A film roller turns on a fixed upright shaft, and a hand nut at the top squeezes a spring on to a friction disc to brake it. Your part is the shaft: 150 a year, indoors.

Heights are above the carriage's bottom plate, 8 mm thick, on which the shaft stands:
- Roller bearings, two 6203 (17 × 40 × 12), at 9 to 21 and 562 to 574. The lower rests on a spacer and must not be pinched.
- From 575 up: a friction disc, a pressure plate with a 17.5 mm bore, then a spring with a 22 mm bore.
- Nut, M12 × 1.5: lower face at 625 at the lightest setting. It must come to a firm stop at 613, where the spring gives 480 N. The nut's 22 mm body is steadied by the cover at 637.

The film pulls the roller sideways with up to 240 N.

The loads are small; the heights decide the shape. Half the film's force, 120 N, acts about 70 mm from the upper support, and that puts only 17 MPa in the 17 mm seat and about 31 in the undercut below the thread. So the bearings set the diameters.

The shaft is turned from C45. Between the bearings it is 22 mm, with shoulders at 21.2 and 562. The lower shoulder leaves 0.2 mm above its bearing, so tightening the foot doesn't pinch it.

Above the upper bearing, the 17 mm diameter runs on to 613 and guides the pressure plate. There it steps down to the M12 × 1.5 thread, and that step is the nut's stop. A 3 mm undercut lets the thread finish clear of it. The thread ends at 638, which leaves 13 mm in the nut at its lightest setting.

The foot is tapped M8, 16 deep, for a screw from below. Zinc plating keeps off rust, with the bearing seats masked.

CAD program (CadQuery, mm):

```python
"""Brake shaft."""

import cadquery as cq

ROLLER_LOW = 8
END_PLAY = 0.2
BRAKE_L = 567
BRAKE_FACE = ROLLER_LOW + BRAKE_L
LINING_T = 3
PRESSURE_T = 5
BRAKE_SPRING_L = 39
BRAKE_TRAVEL = 9
BRAKE_NUT_Z = BRAKE_FACE + LINING_T + PRESSURE_T + BRAKE_SPRING_L
BRAKE_THREAD = 16


def turned(profile):
    """Revolves (radius, z) points about the z axis."""
    return cq.Workplane("XZ").polyline(profile).close().revolve(360, (0, 0, 0), (0, 1, 0))


def blind_hole(d, depth, pitch):
    """A thread up from the low end, over its deeper tap drill."""
    core, floor = (d - pitch) / 2, depth + 3 * pitch
    return turned([(0, 0), (d / 2, 0), (d / 2, depth), (core, depth), (core, floor), (0, floor + 0.6 * core)])


low, high, stop, top = ROLLER_LOW + 13 + END_PLAY, BRAKE_FACE - 13, BRAKE_NUT_Z - BRAKE_TRAVEL, BRAKE_NUT_Z + 16
shaft = turned([(0, 0), (8, 0), (8.5, 0.5), (8.5, low), (11, low), (11, high), (8.5, high), (8.5, stop - 0.5), (8, stop), (4.9, stop),
                (4.9, stop + 3), (6, stop + 3), (6, top - 1.2), (4.8, top), (0, top)])  # M12 x 1.5

result = shaft.cut(blind_hole(8, BRAKE_THREAD, 1.25))
```
